In a robot's gripper, each finger hangs on two parallel links, and this is the outer one. Its two 3 mm pins are 37 mm apart. The first sits in a frame whose cheeks are 37 mm apart; the second holds the finger's 16 mm wide tab. The inner link's axle lies 8 mm forward of the first pin and 13 mm toward the other finger. That link is 10 mm wide, 11 at its hub, and its centreline comes as close as 12.6 mm. On the axle turns a gear 20 mm across and 5 wide, whose near face is 13.3 mm from the finger's middle plane; it lies to the left in some places and to the right in others. The links swing from 3 degrees inward to 65 outward. A fingertip load of 135 N pushes 540 N through this link. 400 a year.

The link is short and thick and mostly gets pushed along its length, so plastic will do. Sintered PA12 makes the odd cut-outs without tooling, and only the two pivots are reamed afterwards, to 3.02 mm.

I make it 35 mm wide, like a full-width hinge, which leaves 1 mm beside each frame cheek. At the finger's end it forks round the tab with 0.3 mm of play each side. The fork's arms are 9.2 mm each, so the pin presses on them with 540 / (3 × 18.4) = 10 MPa.

The underside stays 6.5 mm from the pivots' line, which leaves about 0.6 mm over the inner link's hub at the closest point. On the other side the body rises to 9 mm, with bevelled edges. Both flanks are relieved for the gear's whole swing, with 0.3 mm to spare, so one piece fits every place.

CAD program (build123d, mm):

```python
"""Knuckle."""

import math
from functools import cache
from build123d import *

PIN_D = 3
REAMED = 0.02
FINGER_X = -14.5
FINGER_W = 35
TAB_W = 16
KNUCKLE = (-69, 22)
CRANK = (-77, 9)
LINK = 37
GRIP_SQUEEZE, GRIP_TRAVEL = 3, 65  # the cranks' swing: inward until the pads press on each other, and outward
GEAR_MODULE = 1
GEAR_W = 5
END_PLAY = 0.2
GEAR_TEETH = 18
CUT, KEEP = Mode.SUBTRACT, Mode.INTERSECT
X, Y, Z = Vector(1, 0, 0), Vector(0, 1, 0), Vector(0, 0, 1)
WAY = {"x": X, "y": Y, "z": Z}
FAR = 700


def plane(axis, at):
    """The plane square to an axis, in which sketches count (y, z), (x, z) or (x, y); or a plane of its own, offset."""
    if isinstance(axis, Plane):
        return axis.offset(at)
    return {"x": Plane.YZ.offset(at), "y": Plane.XZ.offset(-at), "z": Plane.XY.offset(at)}[axis]


def polar(d, angles, centre=(0, 0)):
    return [(centre[0] + d / 2 * math.cos(math.radians(a)), centre[1] + d / 2 * math.sin(math.radians(a))) for a in angles]


def belt_run(circles):
    """Centre, radius, heading and sweep of a belt on each circle (u, v, r), anticlockwise; a negative radius lies outside."""
    pairs = zip(circles[-1:] + circles[:-1], circles)
    headings = [math.degrees(math.atan2(b[1] - a[1], b[0] - a[0]) + math.asin((a[2] - b[2]) / math.dist(a[:2], b[:2]))) for a, b in pairs]
    sweeps = [(b - a) % 360 for a, b in zip(headings, headings[1:] + headings[:1])]
    return [(c[:2], c[2], heading, sweep - 360 * (c[2] < 0)) for c, heading, sweep in zip(circles, headings, sweeps)]


def belt(*circles, inset=0):
    """The outline of a belt round circles; a radius of 0 is a corner."""
    circles = tuple((u, v, r and r - inset) for u, v, r in circles)
    arcs = [polar(2 * r, (heading - 90, heading - 90 + sweep / 2, heading - 90 + sweep), centre) for centre, r, heading, sweep in belt_run(circles)]
    with BuildSketch() as sketch:
        with BuildLine():
            for arc, following in zip(arcs, arcs[1:] + arcs[:1]):
                if math.dist(arc[0], arc[2]) > 1e-6:
                    ThreePointArc(*arc)
                Line(arc[2], following[0])
        make_face()
    return sketch.sketch


def outline(*corners):
    """A polygon of corners (u, v), or (u, v, radius) where they are rounded."""
    with BuildSketch() as sketch:
        Polygon(*[c[:2] for c in corners], align=None)
        for u, v, radius in (c for c in corners if len(c) == 3):
            fillet(sketch.vertices().sort_by_distance((u, v, 0))[0], radius)
    return sketch.sketch


def oblong(u0, u1, v0, v1, radius=0):
    with BuildSketch() as sketch:
        with Locations(((u0 + u1) / 2, (v0 + v1) / 2)):
            RectangleRounded(abs(u1 - u0), abs(v1 - v0), radius) if radius else Rectangle(abs(u1 - u0), abs(v1 - v0))
    return sketch.sketch


def pad(sketch, axis, start, end, mode=Mode.ADD):
    way = axis.z_dir if isinstance(axis, Plane) else WAY[axis]
    extrude(plane(axis, start) * sketch, amount=end - start, dir=way, mode=mode)


def block(xs, ys, zs, mode=Mode.ADD):
    pad(oblong(*xs, *ys), "z", *zs, mode)


def rods(d, spots, axis, start, end, mode=Mode.ADD):
    with BuildSketch() as sketch:
        with Locations(*spots):
            Circle(d / 2)
    pad(sketch.sketch, axis, start, end, mode)


def holes(d, spots, axis, start, end):
    rods(d, spots, axis, start, end, CUT)


BAY = (FINGER_X - FINGER_W / 2 - 1, FINGER_X + FINGER_W / 2 + 1)  # the fingers' slot, between the frame's cheeks
GEAR_X = BAY[1] - END_PLAY - GEAR_W
RUNNING = 0.3  # beside a sintered face


@cache
def make_knuckle():
    """The outer link of the parallelogram, about its pin in the frame."""
    half, reach, clear = FINGER_W / 2, math.dist(CRANK, KNUCKLE), GEAR_MODULE * (GEAR_TEETH / 2 + 1) + RUNNING
    toward_axle = math.degrees(math.atan2(CRANK[1] - KNUCKLE[1], CRANK[0] - KNUCKLE[0]))
    shut, opened = polar(2 * reach, [toward_axle - GRIP_SQUEEZE, toward_axle + GRIP_TRAVEL])
    with BuildPart() as piece:
        pad(belt((0, 0, 6.5), (-6, 6.5, 2.5), (-LINK + 4, 6.5, 2.5), (-LINK, 0, 6.5)), "x", -half, half)
        pad(outline((-half, -9), (half, -9), (half, 4), (half - 5, 9.1), (5 - half, 9.1), (-half, 4)), "y", -FAR, FAR, KEEP)
        block((-TAB_W / 2 - RUNNING, TAB_W / 2 + RUNNING), (-FAR, 12 - LINK), (-FAR, FAR), CUT)
        for side in (-1, 1):  # room for the gear
            pad(belt((*shut, clear), (*opened, clear), (0, 0, clear + 0.1 - reach)), "x", side * (GEAR_X - FINGER_X - RUNNING), side * half, CUT)
        holes(PIN_D + REAMED, [(0, 0), (-LINK, 0)], "x", -half, half)
    return piece.part


result = make_knuckle()
```
